Background: a micro servo for model helicopters is closed from below by this part, which also supports the control board. Datum, mm: frame face z=0, output end x=0, mid-plane y=0.

Requirements:
- Pass a 20.5x8.8 frame opening and stay above z −16.
- Meet the middle case at z −8.4: outline 20.2x8.5, with a lip 0.5 high set 0.38 inside it.
- Support a board 10.8x6.8x0.8, centre x=7.75, underside z −9.9, and keep it off the motor.
- Clear the motor: Ø6 at x=16.4, terminals down to z −13.2.
- Let out three joined Ø0.7 wires at x=0, near the bottom. They are threaded by hand.
- Take two Ø1 screws at (1.1, −3.15) and (19.1, 3.15); heads Ø1.8x0.6, bearing at z −13.85.
- Keep dust out.
- The maker's moulds take one slide at most. 50,000 a year.

One slide is allowed, and the wires need it: their slot crosses the end wall, while everything else opens along z. The cover is a PA6 moulding, 6.1 mm high, with a 0.6 mm floor and 0.7 mm walls.

- The slot is 2.8 x 0.9 mm for a ribbon 2.1 mm wide. It flares outside, where the wires are threaded in. Left open, it would let dust in: 0.35 mm at each end of the ribbon, and 0.1 mm above and below. Once the cover is screwed on, the slot is therefore filled round the wires with a drop of thick, flexible epoxy adhesive, wiped flush with the end wall so that the case still passes the frame opening. Silicone won't do: its vapour fouls the motor's brushes.
- Four ledges carry the board at z −9.9. Three taller ribs leave it about 0.3 mm of play along x and stop it about 0.15 mm short of the motor, or 0.1 mm with the cover pushed over. For this the two ribs at the motor end stand 0.1 mm nearer the output end than equal play at both ends would put them. There they would stop the board only about 0.05 mm short; the cover's own 0.05 mm of play on the lip would use that up, and the board could touch the motor.
- The end wall is hollowed round the motor to leave 0.15 mm of air, or 0.1 mm with the cover pushed over.
- A rebate takes the middle case's lip with 0.05 mm of play a side. Its flared mouth guides the lip in.
- The two screw corners are notched 0.65 mm deep, so the 0.6 mm heads do not stand below the floor. The floor is raised inside over each notch to keep its thickness.

The part in build123d (millimetres):

```python
"""Bottom cover."""

from build123d import *

LENGTH, WIDTH, CORNER = 20.2, 8.5, 0.7
MIDDLE = LENGTH / 2
DRAFT = 0.6
BOTTOM_Z = -14.5
SEAM_Z = -8.4
SEAM_BREAK = 0.1
EDGE = 0.2
HEEL_R = 0.4
WALL, SIDE_WALL = 0.6, 0.7  # floor; side and end walls
FIT = 0.05  # play a side at the middle case's lip
LIP, LIP_HEIGHT, LIP_LEAD_IN, REBATE_LEAD_IN = 0.32, 0.5, 0.15, 25  # the last in degrees
RIB, STOP_RIB, ROOT_R = (0.7, 1.1), (0.7, 2.0), 0.15
FLOOR_Z = BOTTOM_Z + WALL
SCREW_INSET, POST_R = 1.1, 1.05
SCREW_PLACES = [(SCREW_INSET, SCREW_INSET - WIDTH / 2), (LENGTH - SCREW_INSET, WIDTH / 2 - SCREW_INSET)]
NOTCH_R, NOTCH_DEPTH = 1.0, 0.65
CASE_SCREW_CLEAR = 1.15
SLOT_WIDTH, SLOT_HEIGHT = 2.8, 0.9  # filled round the wires with epoxy adhesive once the cover is on
STAGES = [(0.15, 10, 26, 1.91, 4.12), (0.18, 12, 38, 2.67, 7.06), (0.18, 12, 38, 2.67, 7.06), (0.25, 9, 27, 2.93, 7.04), (0.3, 8, 22, 3.2, 6.94)]
CENTRES = [module * (pinion + wheel) / 2 for module, pinion, wheel, *_ in STAGES]
OUTPUT_X = 4.7
PIN_B_X = OUTPUT_X + CENTRES[4]
PIN_A_X = PIN_B_X + CENTRES[1]
MOTOR_X = PIN_A_X + CENTRES[0]
LEAD_IN = 0.1
LEAD_IN_DEPTH = 0.3
MOTOR_D = 6.0
BOARD_LENGTH = 10.8
BOARD_WIDTH = 6.8
BOARD_THICK = 0.8
BOARD_X, BOARD_PLAY, BOARD_END_PLAY = 7.75, 0.2, 0.3
BOARD_Z = SEAM_Z - LIP_HEIGHT - BOARD_PLAY - BOARD_THICK
BOARD_RIBS_X = (7.0, 12.0)
MOTOR_STOP_SHIFT = 0.1  # toward the output end; keeps the board off the motor
UP = (Align.CENTER, Align.CENTER, Align.MIN)
DOWN = (Align.CENTER, Align.CENTER, Align.MAX)


def level(z):
    return Plane.XY.offset(z)


def case_outline(inset=0.0, post_r=None):
    """The case seen along the output, less the two screw posts if their radius is given."""
    with BuildSketch(mode=Mode.PRIVATE) as outline:
        with Locations((MIDDLE, 0)):
            RectangleRounded(LENGTH - 2 * inset, WIDTH - 2 * inset, max(CORNER - inset, EDGE))
        if post_r:
            for (x, y), way in zip(SCREW_PLACES, (-1, 1)):
                with Locations((x + way * post_r, y + way * post_r)):
                    RectangleRounded(4 * post_r, 4 * post_r, post_r, mode=Mode.SUBTRACT)
    return outline.sketch


def drafted(outline, start, end, angle=DRAFT):
    """The outline at one height, drawn up or down to another, and narrowing on the way."""
    with BuildPart(mode=Mode.PRIVATE) as prism:
        extrude(level(start) * outline, end - start, dir=(0, 0, 1))
        draft(prism.faces().filter_by(Plane.XY, reverse=True), level(start), angle if end > start else -angle)
    return prism.part


def bottom_cover_room():
    """The room in the bottom cover, with the board's ledges and stops."""
    rebate_z = SEAM_Z - LIP_HEIGHT - BOARD_PLAY
    with BuildPart(mode=Mode.PRIVATE) as room:
        add(drafted(case_outline(SIDE_WALL, POST_R), SEAM_Z, FLOOR_Z))
        fillet(room.edges().group_by(Axis.Z)[0], ROOT_R)
        # rebate for the middle case's lip, with a lead-in
        rebate = SIDE_WALL - LIP - FIT
        extrude(level(SEAM_Z) * case_outline(rebate, POST_R), rebate_z - SEAM_Z)
        with BuildPart():
            add(drafted(case_outline(rebate - LIP_LEAD_IN / 2), SEAM_Z, SEAM_Z - LEAD_IN_DEPTH, REBATE_LEAD_IN))
            extrude(level(SEAM_Z) * case_outline(0, POST_R), rebate_z - SEAM_Z, mode=Mode.INTERSECT)
        # the end wall stands clear of the motor
        with Locations((MOTOR_X, 0, SEAM_Z)):
            Cone(MOTOR_D / 2 + 1.5 * LEAD_IN, MOTOR_D / 2 + 2 * LEAD_IN, SEAM_Z - FLOOR_Z - 2 * ROOT_R, align=DOWN)
        with Locations(*((x, y, FLOOR_Z) for x, y in SCREW_PLACES)):
            Cylinder(NOTCH_R + WALL, NOTCH_DEPTH, align=UP, mode=Mode.SUBTRACT)
        with BuildSketch(level(FLOOR_Z)):
            with Locations(*((x, way * BOARD_WIDTH / 2) for x in BOARD_RIBS_X for way in (-1, 1))):
                Rectangle(*RIB)
        extrude(amount=BOARD_Z - FLOOR_Z, taper=DRAFT, mode=Mode.SUBTRACT)
        reach = (BOARD_LENGTH + BOARD_END_PLAY + STOP_RIB[0]) / 2
        motor_stop_x = BOARD_X + reach - MOTOR_STOP_SHIFT
        with BuildSketch(level(FLOOR_Z)):
            with Locations((BOARD_X - reach, BOARD_WIDTH / 2), (motor_stop_x, BOARD_WIDTH / 2), (motor_stop_x, -BOARD_WIDTH / 2)):
                Rectangle(*STOP_RIB)
        extrude(amount=rebate_z - FLOOR_Z, taper=DRAFT, mode=Mode.SUBTRACT)
    return room.part


def lead_slot(length=SIDE_WALL):
    """The lead's way through the end wall and so far beyond it; it flares outside, where the lead is threaded in."""
    with BuildSketch(mode=Mode.PRIVATE) as throat:
        with Locations((0, FLOOR_Z + SLOT_HEIGHT / 2)):
            RectangleRounded(SLOT_WIDTH, SLOT_HEIGHT, EDGE)
    with BuildSketch(mode=Mode.PRIVATE) as mouth:
        with Locations((0, FLOOR_Z + SLOT_HEIGHT / 2)):
            RectangleRounded(SLOT_WIDTH + 2 * LIP_LEAD_IN, SLOT_HEIGHT + 2 * LIP_LEAD_IN, EDGE + LIP_LEAD_IN)
    inner, outer = Plane.YZ.offset(LEAD_IN_DEPTH) * throat.sketch, Plane.YZ * mouth.sketch
    with BuildPart(mode=Mode.PRIVATE) as slot:
        loft([outer, inner], ruled=True)
        extrude(inner, SIDE_WALL)
        extrude(outer, -length)
    return slot.part


with BuildPart() as cover:
    add(drafted(case_outline(), SEAM_Z, BOTTOM_Z))
    fillet(cover.edges().group_by(Axis.Z)[0], HEEL_R)
    chamfer(cover.edges().group_by(Axis.Z)[-1], SEAM_BREAK / 2)
    # open corners for the screw heads
    with BuildSketch(level(BOTTOM_Z)):
        for (x, y), way in zip(SCREW_PLACES, (-1, 1)):
            with Locations((x + way * NOTCH_R, y + way * NOTCH_R)):
                RectangleRounded(4 * NOTCH_R, 4 * NOTCH_R, NOTCH_R)
    extrude(amount=NOTCH_DEPTH, mode=Mode.SUBTRACT)
    add(bottom_cover_room(), mode=Mode.SUBTRACT)
    with Locations(*((x, y, SEAM_Z) for x, y in SCREW_PLACES)):
        Cylinder(CASE_SCREW_CLEAR / 2, SEAM_Z - BOTTOM_Z, align=DOWN, mode=Mode.SUBTRACT)
    add(lead_slot(), mode=Mode.SUBTRACT)

result = cover.part
```
